The plugs of a spraying drone's control boards lie behind this removable face of its nose, which also carries two lamps and is needed 40,000 times a year. From the middle of the joint with the nose, at the level of the nose's underside, the joint leans 14° forward as it rises; the nose's flanks, about 149 mm to each side, have tabs set 2.5 mm in from their outer face, with pilot holes for 2.9 mm tapping screws 38 mm ahead and 114 mm up; a cable cover of 84 × 52 mm stands on each flank behind the joint, its middle 31 mm back and 76 mm up; a camera unit reaches 78 mm to each side, 20 mm ahead and 7 mm up; and the lamps, with flanges of 56 × 33 mm and boards of 42 × 18 mm behind them, sit 109 mm to each side, 71 mm ahead and 122 mm up, turned 13.5° outward. It stands in sun, rain, chemical mist and wash water from 0 to 45 °C.

Dealers take this cover off to reach the plugs, so two screws, one in each flank, hold it. It overlaps the nose's tabs and continues the flanks flush, with a 0.3 mm gap at the joint so that it never binds.

It is a thin shell with many faces in full sun, which suits injection moulding in ASA, as that weathers better than ABS. The wall is 2.5 mm. The mould opens forward, so the two side holes are drilled afterwards in a jig. A raised collar shields each screw's head on three sides.

Each lamp has a housing with a flat face, turned outward with the lamp. Its window of about 50 × 24.5 mm lets the board through and leaves about 2 to 4 mm of the flange along its sides to bond and seal, but less than 1 mm at the two inner corners. The lower edge is notched up to 23 mm for the camera unit, and clears its sides by more than 4 mm.

The model, in CadQuery:

```python
"""Front cover.

x runs to the aircraft's left, y to its tail and z up, from the ground amid its feet; the brief's datum lies at (0, -505, 418).
"""

import cadquery as cq

SIDES = (1, -1)
NOSE_SIDE = ((151, -540, 460), (1, -0.05, 0.02))
NOSE = [((0, -560, 571), (0, -0.218, 1)), ((149, -540, 548), (0.72, -0.17, 0.68)), NOSE_SIDE, ((151, -540, 460), (1, -0.05, -0.42)), ((0, 0, 418), (0, 0, -1)),
        ((0, -579, 555), (0, -1, 1)), ((0, -579, 555), (0, -1, -0.16)), ((72, -579, 555), (0.22, -1, -0.16)), ((0, -564, 461), (0, -1, -0.6)),
        ((72, -564, 461), (0.16, -1, -0.6)), ((0, -330, 0), (0, 1, 0))]
NOSE_WALL = 2.5
NOSE_RADIUS = 10
NOTCH_HALF = 86
NOSE_SEAM = ((0, -505, 418), (0, -1, -0.255))
COVER_SCREW = (-543, 532)
EAR_AT = (-474, 494)
EAR_SIZE = (84, 52, 30)
LAMP_AT = (109, -576, 540)
LAMP_WAY = (0.24, -1, 0)
SEAM_GAP = 0.3


def oblong(width, height, radius):
    return cq.Sketch().rect(width, height).vertices().fillet(radius)


def forward(sketch, x, y, z, length, draft=0):
    """The sketch at (x, y, z), extruded towards the nose and narrowing by the draft."""
    return cq.Workplane("XZ", origin=(x, y, z)).placeSketch(sketch).extrude(length, taper=draft)


def beyond(point, normal, size=2400):
    """All that lies on the far side of a plane."""
    return cq.Workplane(cq.Plane(point, normal=normal)).rect(size, size).extrude(size)


def mirrored(vector, side):
    v = cq.Vector(vector)
    return cq.Vector(side * v.x, v.y, v.z)


def shifted(facet, by):
    return cq.Vector(facet[0]) + cq.Vector(facet[1]).normalized() * by, facet[1]


def faceted(facets, radius=0.0, inset=0.0):
    """The body within facets (point, outward normal), mirrored in x, with rounded edges; with an inset, the room inside its wall."""
    body = cq.Workplane(origin=(0, -500, 500)).box(800, 800, 800)
    for point, normal in facets:
        n = cq.Vector(normal).normalized()
        for s in SIDES if abs(n.x) > 1e-9 else (1,):
            way = mirrored(n, s)
            body = body.cut(beyond(mirrored(point, s) - way * max(radius, inset), way))
    if radius <= inset:
        return body
    core = body.solids().val()
    return cq.Workplane(obj=core.shell([], radius - inset)).union(cq.Workplane(obj=core))


def nose_side(side, y, z):
    """On the nose's flank: z outward, x level and to the tail."""
    p, n = cq.Vector(NOSE_SIDE[0]), cq.Vector(NOSE_SIDE[1]).normalized()
    start = cq.Vector(0, y, z)
    at = start + cq.Vector(1, 0, 0) * ((p - start).dot(n) / n.x)
    out = mirrored(n, side)
    return cq.Plane(mirrored(at, side), cq.Vector(0, 0, side).cross(out), out)


def upright(frame):
    """The level section through a frame: x as in the frame, y along its z."""
    return cq.Plane(frame.origin, frame.xDir, frame.yDir * -1)


def cover_body(inset=0.0):
    """The nose with the lamp housings, the hollow between its cheeks and the two knuckles on its chin."""
    hollow = faceted([shifted(f, inset) for f in (((0, -578, 548), (0, 1, 0.3)), ((70, -579, 555), (1, 1, 0.16)), ((0, 0, 380), (0, 0, -1)), ((0, -620, 0), (0, -1, 0)))])
    body = faceted([*NOSE, (NOSE_SEAM[0], (0, -0.03, -1))], NOSE_RADIUS, inset).cut(hollow)
    for s in SIDES:
        housing = forward(oblong(66 - 2 * inset, 45 - 2 * inset, 19 - inset), s * LAMP_AT[0], -545, LAMP_AT[2], 50, 5)
        housing = housing.cut(beyond(*shifted((mirrored(LAMP_AT, s), mirrored(LAMP_WAY, s).toTuple()), -inset)))
        knuckle = forward(oblong(40 - 2 * inset, 19 - 2 * inset, 5 - inset), s * 109, -520, 430, 29 - inset, 4)
        body = body.union(housing).union(knuckle)
    return body


part = cover_body()

# A collar round the screw's head, and a fairing ahead of the cable cover; both run back to the seam
collar = (
    cq.Sketch()
    .polygon([(4, 4), (-7, 4.6), (-7, 6.4), (14, 8), (14, -8), (-7, -6.4), (-7, -4.6), (4, -4), (4, 4)])
    .vertices(">>X[1]")
    .fillet(3)
)
fairing = [(x - EAR_SIZE[0] / 2, z) for x, z in ((0, -1), (0, 1.8), (-11, 1.8), (-20, -1))]
for s in SIDES:
    part = part.union(cq.Workplane(nose_side(s, *COVER_SCREW)).workplane(offset=-1).placeSketch(collar).extrude(2.5))
    part = part.union(cq.Workplane(upright(nose_side(s, *EAR_AT))).polyline(fairing).close().extrude(14, both=True, taper=3))

part = part.cut(cover_body(NOSE_WALL)).intersect(beyond(*shifted(NOSE_SEAM, SEAM_GAP)))

notch = (
    cq.Sketch()
    .polygon([(NOTCH_HALF + 4, 400), (NOTCH_HALF - 8, 441), (8 - NOTCH_HALF, 441), (-NOTCH_HALF - 4, 400), (NOTCH_HALF + 4, 400)])
    .vertices(">Y")
    .fillet(8)
)
part = part.cut(forward(notch, 0, -490, 0, 80, 1))

for s in SIDES:
    part = part.cut(forward(oblong(49, 25, 5), s * (LAMP_AT[0] - 1), -562, LAMP_AT[2], 28, 1))
    part = part.cut(forward(oblong(26, 6, 1), s * 109, -548, 430, 1))
    screw_hole = (
        cq.Workplane(upright(nose_side(s, *COVER_SCREW)))
        .polyline([(0, 1), (3.2 / 2, 1), (3.2 / 2, -4), (0, -4 - 0.3 * 3.2)])
        .close()
        .revolve(360, (0, 0), (0, 1))
    )
    part = part.cut(screw_hole)

result = part
```
